- Top panel of a sliding hood over a poker chip tray; it also stops the hood when shut.
- Datum: the plane on which the hood's skirts end, and the hood's centre. The hood is 192 x 113 mm.
- Two skirts, 16.5 mm thick and full length, stand 80 mm apart. An end piece 17.5 mm thick closes one end between them. All three reach the plane and need locating.
- At the open end the tray's end wall, 78 mm wide, must pass under the panel. Its top is 0.5 mm below the plane, and up to 1 mm when the hood lifts. The hood must stop with that wall's inner face 78.5 mm from the centre.
- Chip tops are 4.5 mm below the plane and need at least 1 mm of clearance.
- Loads: a hand leaning on it, 150 N; a slam against the end wall, 150 N.
- Wood moisture 6 to 10%. The skirts' runners have only 0.5 mm of play a side.
- 5,000 a year.

A solid board 113 mm wide would move by about 1.5 mm over that moisture range and bind the runners, so this is 6 mm plywood, sawn and routed.

One rebate, 3 mm deep all round the underside, does three jobs. It leaves a raised field of 157 x 80 mm that locates the skirts and the end piece. At the open end it lets the tray's wall pass under, and its shoulder is the stop. The shoulder overlaps the wall by 2.5 mm, or 2 mm with the hood lifted, so a slam of 150 N gives about 1 MPa. The field clears the chips by 1.5 mm.

A hand at the middle bends an 80 mm strip over the 80 mm span to about 6 MPa. The lip at the open end is only 3 mm thick and lands on the wall after 0.5 mm; that spot needs a test. A 1 mm chamfer leads the lip over the wall.

The part in FreeCAD (millimetres):

```python
"""Cover top. The floor of the rebate is at z = 0."""

import FreeCAD as App
import Part
from FreeCAD import Vector

LENGTH, WIDTH = 192, 113
WALL = 17.5  # 11/16 in planed strip
EDGE_R, CORNER_R = 1, 1.5
ROOM_L = LENGTH - 2 * WALL
CLEAR = 1  # between each skirt and the tray's end wall: more than the runners' 0.5 mm of play, so that only they guide
TOP_T, REBATE = 6, 3  # the rebate takes skirts and end; at the open end its shoulder stops on the tray's end wall
SKIRT_T = WALL - CLEAR
MOUTH_W = WIDTH - 2 * SKIRT_T
LIP_LEAD = 1

top = Part.makeBox(LENGTH, WIDTH, TOP_T - REBATE, Vector(-LENGTH / 2, -WIDTH / 2, 0))
corners = [e for e in top.Edges if abs(e.Vertexes[0].Z - e.Vertexes[1].Z) > 0.1]
top = top.makeFillet(CORNER_R, corners)
top_face = max(top.Faces, key=lambda f: f.CenterOfMass.z)
top = top.makeFillet(EDGE_R, top_face.Edges)
top = top.fuse(Part.makeBox(ROOM_L, MOUTH_W, REBATE, Vector(-ROOM_L / 2, -MOUTH_W / 2, -REBATE)))

# leads the open end over the tray's end wall
profile = Part.makePolygon([
    Vector(LENGTH / 2 - LIP_LEAD, -MOUTH_W / 2, 0),
    Vector(LENGTH / 2, -MOUTH_W / 2, 0),
    Vector(LENGTH / 2, -MOUTH_W / 2, LIP_LEAD),
    Vector(LENGTH / 2 - LIP_LEAD, -MOUTH_W / 2, 0),
])
lead = Part.Face(profile).extrude(Vector(0, MOUTH_W, 0))

result = top.cut(lead)
Part.show(result)
```
